Design the jaw for slideway two of a three-jaw scroll chuck on a welding positioner. It holds pipe from 30 to 380 mm outside, and larger flanges by their bore.

Heights are from the plane 0.4 mm above the scroll's ridges. The slideway runs from radius 182.5 to 300. Its slot is 40 mm wide. From height 7.8 to 15.8 two tongues narrow it to 28. The spiral ridge is 8 wide, 5.8 high and 16 in pitch, between radii 232 and 288. With the jaw's nose at radius 182, the gaps between ridges are centred at 247.9, 263.9 and 279.9; in the other slideways they lie elsewhere. Two dots mark this slideway.

Worst load: 3.8 kN radially at the nose's top. Hot spatter, dust, rough pipe. The operator must see when the jaw is as far out as is safe, nose at 217. 100 a year.

On a 30 mm pipe the nose is at radius 15 and the scroll's outer turn at 288, so the jaw needs over 273 mm to engage every turn. It is 305. Its 18 teeth begin 17.9 mm from the nose, which suits this slideway's gaps only; two dots on the outer end match it to its place.

The teeth are 7.7 mm wide, with flanks of radius 235 and 290. Grooves 8.1 high run on the tongues, and the body is 39.9 wide.

Three steps, 134, 84 and 32 high, give two outward faces for bores, crowned to radius 80. Nose and faces are serrated for grip. The nose bends with 3.8 kN × 50 mm / 10,100 mm³ = 19 MPa. Its corners are cut by 4 mm, so three jaws close further. The low step bends more: on a 30 mm pipe it starts 4.5 mm inside the slideway and takes nearly the whole moment, 3.8 kN × 118 mm / 6,500 mm³ = 69 MPa with the grooves taken off. Ductile iron yields at about 250 MPa, so it holds. A line 83 mm from the nose meets the chuck's 300 mm rim at the limit.

Ductile iron is sand-cast near to the steps, then milled all over.

The part in CadQuery (millimetres):

```python
"""Second jaw."""

from math import pi, sqrt
import cadquery as cq

CHUCK_D = 600
SLOT_W = 40
TONGUE_GAP = 28
TONGUE_Z = 81
TONGUE_T = 8
RUNNING = 0.1
SCROLL_PITCH = 16
RIDGE_START = 236
HANDLE_TURN = 32
JAW_LEN, JAW_NOSE_R, JAW_Z = 305, 182, 73.2
JAW_STEPS = [(40, 134), (172, 84), (JAW_LEN, 32)]  # reach from the nose, height over the roots of the teeth
JAW_CROWN, JAW_NOSE_EDGE, JAW_TOOTH_H, JAW_TOOTH_W = 80, 4, 5.8, 7.7
JAW_TOOTH_OUT, JAW_TOOTH_IN = 235, 290  # flank radii that suit the whole spiral
SERRATION_W, SERRATION_DEPTH, SERRATION_PITCH, SERRATIONS, STEP_SERRATIONS = 2, 1, 9, 10, 5
MARK_DEPTH = 1
DOT_PITCH = 8
JAW_DOT_X = 290
JAW_W = SLOT_W - RUNNING
JAW_OPEN = 35
JAW_LIMIT = CHUCK_D / 2 - JAW_NOSE_R - JAW_OPEN  # a line across the jaw meets the chuck's rim at the widest opening
JAW_SKEW = SCROLL_PITCH / (2 * pi)
JAW_GROOVE = (TONGUE_Z - JAW_Z - RUNNING / 2, TONGUE_T + RUNNING, TONGUE_GAP / 2 - 0.3)  # lower edge, width, half the web


def serrations(height, count):
    return [height - SERRATION_PITCH * (k + 1) for k in range(count)]


def jaw_dots(number):
    return [(JAW_DOT_X, DOT_PITCH * (k - number / 2)) for k in range(number + 1)]


def jaw_teeth(number):
    """The middles of the teeth, from the nose: each jaw is a third of a pitch on from the last."""
    first = (RIDGE_START + SCROLL_PITCH * ((120 * number - HANDLE_TURN) / 360 + 0.5) - JAW_NOSE_R) % SCROLL_PITCH
    return [x for k in range(JAW_LEN // SCROLL_PITCH + 1) if 2 * JAW_TOOTH_W < (x := first + SCROLL_PITCH * k) < JAW_LEN - JAW_TOOTH_W]


number = 1

lower, width, web = JAW_GROOVE
side = JAW_W / 2

part = cq.Workplane("XY")
for reach, height in JAW_STEPS:
    plan = part.moveTo(0, side - JAW_NOSE_EDGE).lineTo(0, JAW_NOSE_EDGE - side).lineTo(JAW_NOSE_EDGE, -side)
    if reach < JAW_LEN:
        corner = reach - JAW_CROWN + sqrt(JAW_CROWN**2 - side**2)
        plan = plan.lineTo(corner, -side).threePointArc((reach, 0), (corner, side))
    else:
        plan = plan.lineTo(reach, -side).lineTo(reach, side)
    part = plan.lineTo(JAW_NOSE_EDGE, side).close().extrude(height)

tooth = (
    cq.Workplane("XY")
    .rect(SCROLL_PITCH, JAW_W)
    .extrude(-JAW_TOOTH_H)
    .intersect(
        cq.Workplane("XY")
        .moveTo(JAW_TOOTH_W / 2 - JAW_TOOTH_OUT, JAW_SKEW)
        .circle(JAW_TOOTH_OUT)
        .extrude(-JAW_TOOTH_H)
    )
    .cut(
        cq.Workplane("XY")
        .moveTo(-JAW_TOOTH_W / 2 - JAW_TOOTH_IN, JAW_SKEW)
        .circle(JAW_TOOTH_IN)
        .extrude(-JAW_TOOTH_H)
    )
)
for x in jaw_teeth(number):
    part = part.union(tooth.translate((x, 0, 0)))

groove = cq.Workplane("XY").box(JAW_LEN, JAW_W, width, centered=(True, True, False))
for s in (-1, 1):
    part = part.cut(groove.translate((JAW_LEN / 2, s * (web + JAW_W / 2), lower)))

serration = cq.Workplane("XY").box(2 * SERRATION_DEPTH, JAW_W, SERRATION_W, centered=(True, True, False))
for z in serrations(JAW_STEPS[0][1], SERRATIONS):
    part = part.cut(serration.translate((0, 0, z)))

step_serration = (
    cq.Workplane("XY")
    .rect(JAW_W / 2, JAW_W + 2)
    .extrude(SERRATION_W)
    .cut(
        cq.Workplane("XY")
        .moveTo(-JAW_CROWN, 0)
        .circle(JAW_CROWN - SERRATION_DEPTH)
        .extrude(SERRATION_W)
    )
)
for reach, height in JAW_STEPS[:-1]:
    for z in serrations(height, STEP_SERRATIONS):
        part = part.cut(step_serration.translate((reach, 0, z)))

mark = (
    cq.Workplane("XY")
    .box(MARK_DEPTH * sqrt(2), JAW_W + 2, MARK_DEPTH * sqrt(2))
    .rotate((0, 0, 0), (0, 1, 0), 45)
    .translate((JAW_LIMIT, 0, JAW_STEPS[1][1]))
)
part = part.cut(mark)

for x, y in jaw_dots(number):
    dot = cq.Solid.makeCone(0, MARK_DEPTH, MARK_DEPTH, pnt=cq.Vector(x, y, JAW_STEPS[2][1] - MARK_DEPTH))
    part = part.cut(cq.Workplane(obj=dot))

result = part
```
